The bow floor of a small underwater vehicle carries two thrusters and some trim lead. Forty a year, in sea water; weight in water counts. Datum: x from the keel line, y aft from the vehicle's middle, z from the ground.

- Side frames: inner faces at x = ±285. On each side one M6 screw at y = −283.5 and 6 mm locating pins at y = −409.5 and −315, all at z = 22.
- Front rail: rear face at y = −434.65, M6 screws at x = ±55.1, ±118.1 and ±212.6, z = 22.
- Thruster feet stand on z = 29.5, with M5 bolts at (±66.3, −371.4), (±82.6, −387.7), (±106.6, −331.1) and (±122.9, −347.4). Each thruster pushes 225 N either way, 96 mm above that face.
- Lead: M6 studs at x = ±204 and ±244, y = −392; up to 2.1 kg a side.
- A camera above looks straight down: keep 60 mm each side of the keel open from y = −350 aft.

The floor is routed from 15 mm polypropylene, which floats and can't corrode. Centred on the screws at z = 22, the sheet's top lies at 29.5, where the thruster feet stand.

Thrust tips each foot with 225 × 96 = 21.6 N m. Over the 57 mm between its bolt rows that is 379 N, or 190 N a bolt, so plain through holes with nuts below will do.

Threads cut in the edge of this plastic would strip. Each edge screw therefore enters a 6.6 mm hole and pulls on a steel barrel nut, 17 mm in. The nuts' 10 mm holes stop 1.5 mm short of the underside, which sets the nuts at mid-height. The 6 mm pin holes are 18 mm deep.

A tapered cut-out, 80 mm wide between its front corners and 270 between its rear ones, clears the camera's view and leaves a full wing under each thruster. The corners are then rounded to 20 mm. Four shallow slots lie in the top near the front edge.

The model, in CadQuery:

```python
"""Front floor."""

import cadquery as cq

SIDES = (-1, 1)


def mirrored(half):
    return half + [(-c[0], *c[1:]) for c in half[::-1]]


CLEAR = {5: 5.5, 6: 6.6}  # ISO 273 medium
WIDTH = 600
SHEET = 15
INSIDE = WIDTH / 2 - SHEET
RAIL_W = 12.7
RAIL_Z = 22
RAIL_PITCH = 15.75
RAIL_HOLES = 32
RAIL_X = [(k - (RAIL_HOLES - 1) / 2) * RAIL_PITCH for k in range(RAIL_HOLES)]
GRID_Y = [k * 2 * RAIL_PITCH for k in range(-14, 15)]
FLOOR_UNDER, FLOOR_TOP = RAIL_Z - SHEET / 2, RAIL_Z + SHEET / 2
FLOOR_END = GRID_Y[28] - RAIL_W / 2
FRONT_FLOOR = mirrored([(INSIDE, -FLOOR_END), (INSIDE, -262), (135, -262), (40, -385)])
CORNER_R = 20
FLOOR_SLOT, FLOOR_SLOTS = (30, 7, 2.5), [(s * x, -422) for s in SIDES for x in (68, 128)]
FRONT_SIDE_SCREW_Y = GRID_Y[5]
FRONT_FLOOR_SCREW_X = [RAIL_X[k] for k in (2, 8, 12, 19, 23, 29)]
BARREL_D, BARREL_L, BARREL_IN, EDGE_HOLE_L = 10, 12, 17, 25
FRAME_PIN_D = 6
FRAME_PIN_IN = 18
FRONT_PIN_Y = [GRID_Y[k] for k in (1, 4)]
VECTOR = 45
FRONT_NOSE = (78, -376)
FOOT_BOLTS = [(s * 11.5, -z) for s in SIDES for z in (-5, 52)]
STACK_X, BOW_STACK_Y = 224, -392
STUD_X = 20
STUDS = [(side * STACK_X + s * STUD_X, BOW_STACK_Y) for side in SIDES for s in SIDES]
# Where the barrel nuts of screws in a sheet's edge go in from above.
BARREL_TOPS = ([(x, -FLOOR_END + BARREL_IN) for x in FRONT_FLOOR_SCREW_X]
               + [(s * (INSIDE - BARREL_IN), FRONT_SIDE_SCREW_Y) for s in SIDES])

top = cq.Workplane("XY", origin=(0, 0, FLOOR_TOP))
front = cq.Workplane("XZ", origin=(0, -FLOOR_END, RAIL_Z))

floor = (
    cq.Workplane("XY", origin=(0, 0, FLOOR_UNDER))
    .polyline(FRONT_FLOOR).close()
    .extrude(SHEET)
    .edges("|Z")
    .edges(cq.selectors.BoxSelector((-140, -390, 0), (140, -255, 40)))
    .fillet(CORNER_R)
)

floor = (
    floor.copyWorkplane(top)
    .pushPoints(FLOOR_SLOTS)
    .slot2D(*FLOOR_SLOT[:2])
    .cutBlind(-FLOOR_SLOT[2])
)

# thruster feet
for s in SIDES:
    foot = (
        cq.Workplane("XY", origin=(s * FRONT_NOSE[0], FRONT_NOSE[1], FLOOR_TOP))
        .transformed(rotate=(0, 0, 180 - s * VECTOR))
    )
    floor = floor.copyWorkplane(foot).pushPoints(FOOT_BOLTS).hole(CLEAR[5], SHEET)

# weight stacks
floor = floor.copyWorkplane(top).pushPoints(STUDS).hole(CLEAR[6], SHEET)

# edge fixings
floor = (
    floor.copyWorkplane(front)
    .pushPoints([(x, 0) for x in FRONT_FLOOR_SCREW_X])
    .hole(CLEAR[6], EDGE_HOLE_L)
)
for s in SIDES:
    side = cq.Workplane(cq.Plane((s * INSIDE, 0, RAIL_Z), (0, 1, 0), (s, 0, 0)))
    floor = (
        floor.copyWorkplane(side)
        .pushPoints([(FRONT_SIDE_SCREW_Y, 0)])
        .hole(CLEAR[6], EDGE_HOLE_L)
    )
    floor = (
        floor.copyWorkplane(side)
        .pushPoints([(y, 0) for y in FRONT_PIN_Y])
        .hole(FRAME_PIN_D, FRAME_PIN_IN)
    )
floor = (
    floor.copyWorkplane(top)
    .pushPoints(BARREL_TOPS)
    .hole(BARREL_D, (SHEET + BARREL_L) / 2)
)

result = floor
```
